One fitting has to wet two disc brushes and cool their drives. It hangs under a 4 mm plate whose underside is z = 0; its own axis is the origin. The plate's hole is 20.3 mm round with flats 18.3 apart, facing ±y. A thin M20 × 1.5 nut goes on top. A push-in elbow with a 7 mm long G1/4 stud sits on the fitting, and its seat must be at z 15.5.

Just below the plate the fitting passes a plastic collar, 24 mm in bore and 6 deep, which a 21.5 × 1.5 O-ring seals.

The brush shafts are at (±150, 22). Water must pass openings between radius 43 and 93 in the discs, at z −65 to −74, and land inside bristle rings of about 100 mm radius at z −127. Some must hit the bearing bosses, 44 mm across, which are in the open at z −21 to −6. Total 7 litres a minute at most at 3 bar; the supply reaches 6 bar. Needed: 4,000 a year.

Fine holes and two threads in constant water suit brass C360, turned from 24 mm hexagon bar and nickel plated. The hexagon takes the spanner.

The M20 neck has flats 18 mm apart, which keep the nozzle in line with the brushes. It also fits half a turn wrong, and then the cooling jets miss the bosses, so the fitter has to check which way it faces. A 23.7 mm round land seats under the plate, fills the plastic collar and carries the O-ring's groove.

The tip is a cone, so that the two main jets leave square to its face, 60° from plumb. They cross the discs at about radius 82 to 67 and land inside the rings. Two level jets at z −14 aim at the shafts and strike the bosses.

Main jets of 1.5 mm and cooling jets of 1 mm have 5.1 mm² together. At 3 bar and 24.5 m/s, with a discharge factor of 0.77, they pass 5.8 litres a minute. The G1/4 port is 10 mm deep.

The part in CadQuery (millimetres):

```python
"""Nozzle. z = 0 is the shoulder that seats under the plate; constants named _Z are heights from the bristles' tips, 127 mm below it."""

import math
import cadquery as cq

SIDES = (-1, 1)  # left, right
BRUSH_X = 150  # each brush shaft from the middle
NOZZLE_Y = -22
SEAM_Z = 159
CARRIER_Z = 127
NOZZLE_AF = 24
NOZZLE_Z = 101
NOZZLE_TIP_D = 18
NOZZLE_TIP_H = 5
NOZZLE_THREAD = 20
NOZZLE_FLATS = 18
LAND_D = 23.7
LAND_BOTTOM_Z = 120
O_RING_Z = 124
O_GROOVE_D = 21.6
O_GROOVE_W = 2.1
JET_D, JET_ANGLE = 1.5, 60  # one jet to each side, through the disc's openings into the ring of bristles; together 4 litres a minute at 3 bar
COOLING_JET_D, COOLING_JET_Z = 1, 113  # one more to each side plays on the bearing boss, and runs off it into the brush; together 1.8 litres a minute
NOZZLE_BORE, NOZZLE_BORE_Z = 11.8, 103  # the port's tap drill
PORT_D = 13.16
PORT_DEPTH = 10
ELBOW_AXIS_H = 16.5
NOZZLE_TOP_Z = SEAM_Z - ELBOW_AXIS_H


def polar(r, angle, centre=(0, 0)):
    return centre[0] + r * math.cos(math.radians(angle)), centre[1] + r * math.sin(math.radians(angle))


def slope(angle):
    return math.tan(math.radians(angle))


def heading(a, b):
    return math.degrees(math.atan2(b[1] - a[1], b[0] - a[0]))


def turned(points, base=0):
    """Round piece, from the (radius, height) points of its half section."""
    return cq.Workplane("XZ").polyline([(r, z - base) for r, z in points]).close().revolve(360, (0, 0, 0), (0, 1, 0))


NOZZLE_BASE, NOZZLE_CORNER_R = NOZZLE_Z - NOZZLE_TIP_H, NOZZLE_AF / 2 + 2
JET_L, COOLING_JET_L = 6.5, 9


def jet(side, depth=0):
    """A point on a jet's axis, so deep under the tip's cone; each jet stands square to the cone."""
    r, z = (NOZZLE_TIP_D - NOZZLE_TIP_H / slope(JET_ANGLE)) / 2, NOZZLE_Z - NOZZLE_TIP_H / 2
    r, z = polar(depth, 90 + JET_ANGLE, (r, z))
    return cq.Vector(side * r, 0, z - CARRIER_Z)


def cooling_jet(side, depth=0):
    """A point on the level line from the nozzle's axis to a brush shaft, so far inside the hexagon's corners."""
    return cq.Vector(*polar(NOZZLE_CORNER_R - depth, heading((0, NOZZLE_Y), (side * BRUSH_X, 0))), COOLING_JET_Z - CARRIER_Z)


JETS = [(line, side, d, length) for line, d, length in ((jet, JET_D, JET_L), (cooling_jet, COOLING_JET_D, COOLING_JET_L)) for side in SIDES]


def nozzle_outline():
    """The nozzle's tip and its threaded neck, each from its end to the hexagon."""
    tip, neck, land = NOZZLE_TIP_D / 2, NOZZLE_THREAD / 2, LAND_D / 2
    lower = [(tip - NOZZLE_TIP_H / slope(JET_ANGLE), NOZZLE_BASE), (tip, NOZZLE_Z), (NOZZLE_AF / 2, NOZZLE_Z), (NOZZLE_CORNER_R, NOZZLE_Z + 1.2)]
    return lower, [(neck - 1, NOZZLE_TOP_Z), (neck, NOZZLE_TOP_Z - 1), (neck, CARRIER_Z), (land, CARRIER_Z), (land, LAND_BOTTOM_Z), (NOZZLE_CORNER_R, LAND_BOTTOM_Z)]


lower, upper = nozzle_outline()
port, bore, tapped = PORT_D / 2, NOZZLE_BORE / 2, NOZZLE_TOP_Z - PORT_DEPTH
inside = [(port, NOZZLE_TOP_Z), (port, tapped), (bore, tapped), (bore, NOZZLE_BORE_Z), (0, NOZZLE_BORE_Z - bore / slope(59)), (0, NOZZLE_BASE)]

hexagon = cq.Workplane("XY").polygon(6, NOZZLE_AF / math.cos(math.radians(30))).extrude(40, both=True)
o_groove = (
    cq.Workplane("XY", origin=(0, 0, O_RING_Z - O_GROOVE_W / 2 - CARRIER_Z))
    .circle(NOZZLE_AF / 2)
    .circle(O_GROOVE_D / 2)
    .extrude(O_GROOVE_W)
)
flats = (
    cq.Workplane("XY")
    .pushPoints([(0, s * (NOZZLE_FLATS / 2 + 2)) for s in SIDES])
    .rect(NOZZLE_THREAD, 4)
    .extrude(NOZZLE_TOP_Z - CARRIER_Z)
)

nozzle = turned(lower + upper[::-1] + inside, CARRIER_Z).intersect(hexagon).cut(o_groove).cut(flats)
for line, s, d, length in JETS:
    plane = cq.Plane(origin=line(s, -1), normal=line(s, 1) - line(s))
    nozzle = nozzle.cut(cq.Workplane(plane).circle(d / 2).extrude(length + 1))

result = nozzle
```
